- Rear panel of a drone. It carries a receiver and a small USB board.
- Datum: middle of the tail opening's sill, straight below the outer face's top edge; x to the craft's left, y the depth forward from there, z up, mm.
- Opening: 18.2 wide at the sill, sides leaning out 3 degrees, 20.2 high, wall 1.7, leaning 0.75 degrees: at the sill it stands from y 0.3 to 2.0. Inside, 21.8 is free between the walls, up to bosses at y 8.4; the floor is level with the sill and has a 0.8 fillet round it. The rack enters from above; a cover then closes it.
- Receiver: 16 x 11 x 3, upright along the panel, button at x −4, z 3.2.
- Board: underside z 13.2, two 2 x 6 tapping screws at (±10.4, 5.8).
- USB-C mouth: 8.94 x 3.26 at x −2.2, z 15.85.
- Side switch: key tip at x 5.6, y 1.3, z 14.8, travel 0.2. A fingertip works it with a plug in place, and it must never stay pressed.
- 5,000 a year.

The opening's leaning sides guide the rack down, so it needs no screws. Two cheeks behind the panel are wider than the opening and catch behind its jambs. The tail's bosses, just ahead of the cheeks, take the push of a plug or a fingertip, and the cover keeps the rack down.

The cheeks also form the receiver's pocket, 16.4 mm wide, where four tapered ribs grip it. A boss on each takes a board screw in a 1.6 mm hole.

The switch is worked by a tongue cut into the 1.2 mm panel: 2.8 mm wide, 14 mm long and thinned to 0.8 mm. It rests 0.3 mm off the key, so tolerances don't hold the key in. Pressing it home takes 0.3 + 0.2 = 0.5 mm at the key, 12.3 mm above the root. A pip 2 mm proud, at z 11.2, puts the fingertip below the plug.

Moulding suits a part with this much detail. It is drawn along y, with one slide for the board's seats and screw holes.

The model, in CadQuery:

```python
"""Receiver rack. The tail's rear panel: a pocket for the receiver between two cheeks that carry the board, the USB mouth and the boot tab.

Drawn in the craft's coordinates: the brief's datum lies at (0, 71, 12.8), and y runs to the rear.
"""

import math
import cadquery as cq

DUCT_Z = 11.5
DECK_Z = 33
DRAFT = 0.75
LEAN = math.tan(math.radians(DRAFT))
SHUT = 3  # the lean of windows' edges and of steps, along which the mould's halves shut on each other
SHUT_LEAN = math.tan(math.radians(SHUT))
FLOOR_Z = DUCT_Z + 1.3
TAIL_Y = 71
RACK_X = 9.1
BOARD_Z, BOARD_T = 26, 1
BOARD_SCREW, BOARD_BOSS, BOARD_PILOT = (10.4, 65.2), (4.2, 6.4), (1.6, 5.6)  # diameter and height of the boss on each cheek, and of its hole for a 2 mm tapping screw
RACK_FACE, RACK_T, RACK_PLAY = TAIL_Y - 0.2, 1.2, 0.1
RACK_Z = FLOOR_Z + RACK_PLAY
RECEIVER_W = 16.4  # pocket for a receiver of 16 x 11 x 3, gripped by four ribs
RECEIVER_STOP = ((-6.6, 2.2), 0.5)  # x and height of two ribs that keep it off the boot tab
RIB_LEAD = 1  # the taper that leads the receiver in between the ribs
CHEEK_X, CHEEK_Y, CHEEK_NECK, CHEEK_LEAD = 10.3, 62.7, 0.7, 1.2  # the cheeks stand between the tail's wall and its bosses
CHEEK_RELIEF = 1  # their soles rise outward, clear of the floor's fillet
USB_X, USB_MOUTH = -2.2, (9.6, 3.9, 0.6)  # USB-C receptacle
BOOT_X, BOOT_TAB, BOOT_T, BOOT_GAP = 5.6, (2.8, 14), 0.8, 0.9
BOOT_ROOT = BOARD_Z + BOARD_T + 2.3 - BOOT_TAB[1]
BOOT_PIP = (2.2, 2, 24)  # diameter, height, z: a fingertip reaches it under a USB plug
BIND_HOLE = (-4, 16, 2)  # x, z, diameter: reaches the receiver's button


def rack_edge(z):
    """The panel's edge at that height: it follows the drafted opening in the tail."""
    return RACK_X - RACK_PLAY + (z - FLOOR_Z) * SHUT_LEAN, z


def tab_outline(width, length, radius):
    """A tongue that stands on the boot tab's root, with its upper corners rounded."""
    return (
        cq.Sketch()
        .push([(BOOT_X, BOOT_ROOT + length / 2)])
        .rect(width, length)
        .reset()
        .vertices(">Y")
        .fillet(radius)
    )


def tab_recess():
    """Thins the boot tab from the inside."""
    width, length = BOOT_TAB[0] + BOOT_GAP, BOOT_TAB[1] + BOOT_GAP / 2
    return cq.Workplane(inside).placeSketch(tab_outline(width, length, 1.4)).extrude(BOOT_T - RACK_T, taper=2 * SHUT)


def boss_underside():
    """The plane under the board's bosses, which falls toward the panel."""
    return cq.Plane((0, BOARD_SCREW[1], BOARD_Z - BOARD_BOSS[1]), (1, 0, 0), (0, SHUT_LEAN, 1))


def cheek_section(y, less):
    """The cheek's outline at that y, drawn in by its draft."""
    corners = [
        (pocket + less, RACK_Z + less),
        (CHEEK_X - less, RACK_Z + CHEEK_RELIEF + less),
        (CHEEK_X - less, BOARD_Z),
        (pocket + less, BOARD_Z),
    ]
    return cq.Wire.makePolygon([cq.Vector(x, y, z) for x, z in corners], close=True)


back, pocket, (tab_w, tab_l), (stops, stop_h) = RACK_FACE - RACK_T, RECEIVER_W / 2, BOOT_TAB, RECEIVER_STOP
(boss_x, boss_y), (boss_d, boss_h), (pip_d, pip_h, pip_z) = BOARD_SCREW, BOARD_BOSS, BOOT_PIP
inside, shoulder = cq.Plane.named("XZ", origin=(0, back, 0)), back - CHEEK_NECK

# panel
(foot_x, foot_z), (head_x, head_z) = rack_edge(RACK_Z), rack_edge(DECK_Z - RACK_PLAY)
rack = (
    cq.Workplane(inside)
    .polyline([(-foot_x, foot_z), (foot_x, foot_z), (head_x, head_z), (-head_x, head_z)])
    .close()
    .extrude(-RACK_T)
)

# cheek
cheek = (
    cq.Workplane(inside)
    .polyline([(pocket, RACK_Z), rack_edge(RACK_Z), rack_edge(BOARD_Z), (pocket, BOARD_Z)])
    .close()
    .extrude(CHEEK_NECK)
    .union(
        cq.Workplane(
            obj=cq.Solid.makeLoft(
                [cheek_section(shoulder, 0), cheek_section(CHEEK_Y, (shoulder - CHEEK_Y) * LEAN)], True
            )
        )
    )
    .faces("<Y")
    .edges("<Z")
    .chamfer(CHEEK_LEAD)
)

# the board's boss and its pilot hole
web = [(boss_x + 0.4 * boss_d, boss_y + 0.3 * boss_d), (CHEEK_X, shoulder), (pocket + 1, boss_y)]
boss = (
    cq.Workplane("XY", origin=(0, 0, BOARD_Z))
    .placeSketch(cq.Sketch().polygon([*web, web[0]]).push([BOARD_SCREW]).circle(boss_d / 2).reset().clean())
    .extrude(-boss_h - 1)
    .cut(cq.Workplane(boss_underside()).rect(60, 20).extrude(-3))
)
pilot = cq.Workplane("XY", origin=(boss_x, boss_y, BOARD_Z)).circle(BOARD_PILOT[0] / 2).extrude(-BOARD_PILOT[1])
cheek = cheek.union(boss).cut(pilot)

# ribs that grip the receiver
for z in (RACK_Z + 2.5, RACK_Z + 8.5):
    rib = (
        cq.Workplane("XY", origin=(pocket + 0.15, back, z))
        .polyline([
            (0, 0),
            (0.6, 0),
            (0.5, -3 - stop_h),
            (0.05, -3 - stop_h - RIB_LEAD),
            (0, -3 - stop_h - RIB_LEAD),
        ])
        .close()
        .revolve(360, (0, 0), (0, 1))
    )
    cheek = cheek.union(rib)

rack = rack.union(cheek).union(cheek.mirror("YZ"))

# stops
rack = rack.union(
    cq.Workplane(inside).pushPoints([(x, RACK_Z + 5.5) for x in stops]).slot2D(9, 0.8, 90).extrude(stop_h)
)

# openings in the panel
usb_mouth = (
    cq.Workplane(inside)
    .moveTo(USB_X, BOARD_Z + BOARD_T + 1.65)
    .rect(*USB_MOUTH[:2])
    .extrude(-RACK_T)
    .edges("|Y")
    .fillet(USB_MOUTH[2])
)
bind_hole = cq.Workplane(inside).moveTo(*BIND_HOLE[:2]).circle(BIND_HOLE[2] / 2).extrude(-RACK_T)
boot_gap = (
    cq.Workplane(inside)
    .placeSketch(tab_outline(tab_w + 2 * BOOT_GAP, tab_l + BOOT_GAP, 1.9))
    .extrude(-RACK_T)
    .cut(cq.Workplane(inside).placeSketch(tab_outline(tab_w, tab_l, 1)).extrude(-RACK_T))
)
rack = rack.cut(usb_mouth).cut(bind_hole).cut(boot_gap).cut(tab_recess())

# pip on the boot tab
pip = (
    cq.Workplane("XZ", origin=(BOOT_X, RACK_FACE, pip_z))
    .circle(pip_d / 2)
    .extrude(-pip_h, taper=3)
    .faces(">Y")
    .edges()
    .fillet(0.3)
)

result = rack.union(pip)
```
